- Guides a 5.8 kg drone battery straight down onto its plug, and holds it sideways in flight.
- Datum: the bay's side plate at x = 0, its inner side toward −x; y = 0 on the battery's middle; z = 0 on the bay's floor.
- The battery's side is at x = −13. Its tongue is 8 mm thick and reaches x = −6.5; the tongue's lower end tapers to 1.6 mm thick.
- The tongue must enter when it is 6 mm off along y.
- M5 screws come through the side plate at z = 139, 169 and 247. The lower two also hold a landing leg, and their tips reach x = −6.
- Two M4 screws come up through the floor at x = −3.8, y = ±10. An M3 screw enters from the plate's side at z = 18.
- A latch swings over at z = 264.
- A drifting landing pushes 75 N sideways.
- Dust, spray; thousands of battery changes.
- 10,000 a year.

The groove is the same all the way down, so the rail is sawn from a 6063-T6 extrusion, 263 mm long. Only the entry differs, and a short milling pass cuts it. Anodising gives the sliding faces a hard skin.

The groove is 8.6 mm wide and 6 mm deep: 0.3 mm a side on the tongue and 0.5 mm at its tip, loose enough for dust. Over the top 12 mm it flares by 3 mm each way, to 14.6 mm. With the tongue's thin end, that catches 7.3 − 0.8 = 6.5 mm of error.

A 6 mm web behind the groove takes the M5 threads, and the leg's screws end level with the groove's floor. The back is 28 mm wide to give the floor's M4 threads metal on both sides. The lips are 3.7 mm thick below the flare, which thins them to 0.7 mm at the mouth; a seated battery doesn't bear there. If 75 N met one lip's edge over only 20 mm, the root would see 75 × 6 / 45.6 = 10 MPa.

The part in CadQuery (millimetres):

```python
"""Battery rail. Here the bay's floor is at z = 98, so every height is 98 more than from the floor; x and y are from the datum."""

import cadquery as cq

PITCH = {4: 0.7}
SHEET = 3
FLOOR_Z = 95
RAIL_SECTION, RAIL_GROOVE, RAIL_LIP, RAIL_TOP, RAIL_PORT = (12, 28), (6, 8.6), 3.7, 361, (-3.8, 10)
RAIL_FLARE = (3, 12)  # at the groove's mouth: wider each way, and long
BAY_SCREW_Z = (237, 267)
RAIL_SCREW_Z = 345
RAIL_FOOT_Z = 97
RAIL_FOOT_SCREW = 19
SIDE = "YZ"  # sketches in (y, z), depth along x


def across_y(half):
    """An outline from its half at y > 0."""
    return [*half, *((x, -y) for x, y in reversed(half) if y)]


def tapped(mouth, thread, length):
    """The room of a blind tapped hole going up from its mouth."""
    drill = round(thread - PITCH[thread], 2)
    depth = length + 2.5 * PITCH[thread]
    return (
        cq.Workplane("XZ", origin=mouth)
        .polyline([(0, 0), (thread / 2, 0), (thread / 2, length), (drill / 2, length), (drill / 2, depth), (0, depth + 0.3 * drill)])
        .close()
        .revolve(360, (0, 0), (0, 1))
    )


BAY_BOTTOM = FLOOR_Z + SHEET
RAIL_FLOOR = RAIL_GROOVE[0] - RAIL_SECTION[0]
RAIL_OUTLINE = across_y([
    (0, RAIL_SECTION[1] / 2),
    (2 * RAIL_PORT[0], RAIL_SECTION[1] / 2),
    (2 * RAIL_PORT[0] - 1, RAIL_GROOVE[1] / 2 + RAIL_LIP),
    (-RAIL_SECTION[0], RAIL_GROOVE[1] / 2 + RAIL_LIP),
    (-RAIL_SECTION[0], RAIL_GROOVE[1] / 2),
    (RAIL_FLOOR, RAIL_GROOVE[1] / 2),
])
RAIL_PORTS = [(RAIL_PORT[0], s * RAIL_PORT[1]) for s in (1, -1)]

half, (wider, long) = RAIL_GROOVE[1] / 2, RAIL_FLARE
rail = cq.Workplane("XY", origin=(0, 0, BAY_BOTTOM)).polyline(RAIL_OUTLINE).close().extrude(RAIL_TOP - BAY_BOTTOM)

flare = (
    cq.Workplane(SIDE, origin=(RAIL_FLOOR, 0, 0))
    .polyline([(half, RAIL_TOP - long), (half + wider, RAIL_TOP), (-half - wider, RAIL_TOP), (-half, RAIL_TOP - long)])
    .close()
    .extrude(-RAIL_GROOVE[0])
)
rail = rail.cut(flare)

# M5 screws to the bay and M3 screw at the foot, through to the groove
screws = cq.Workplane(SIDE).pushPoints([(0, z) for z in (*BAY_SCREW_Z, RAIL_SCREW_Z)]).circle(5 / 2).extrude(-RAIL_SECTION[0])
foot_screw = cq.Workplane(SIDE).center(0, RAIL_FOOT_Z + RAIL_FOOT_SCREW).circle(3 / 2).extrude(-RAIL_SECTION[0])
rail = rail.cut(screws).cut(foot_screw)

for x, y in RAIL_PORTS:
    rail = rail.cut(tapped((x, y, BAY_BOTTOM), 4, 11))

result = rail
```
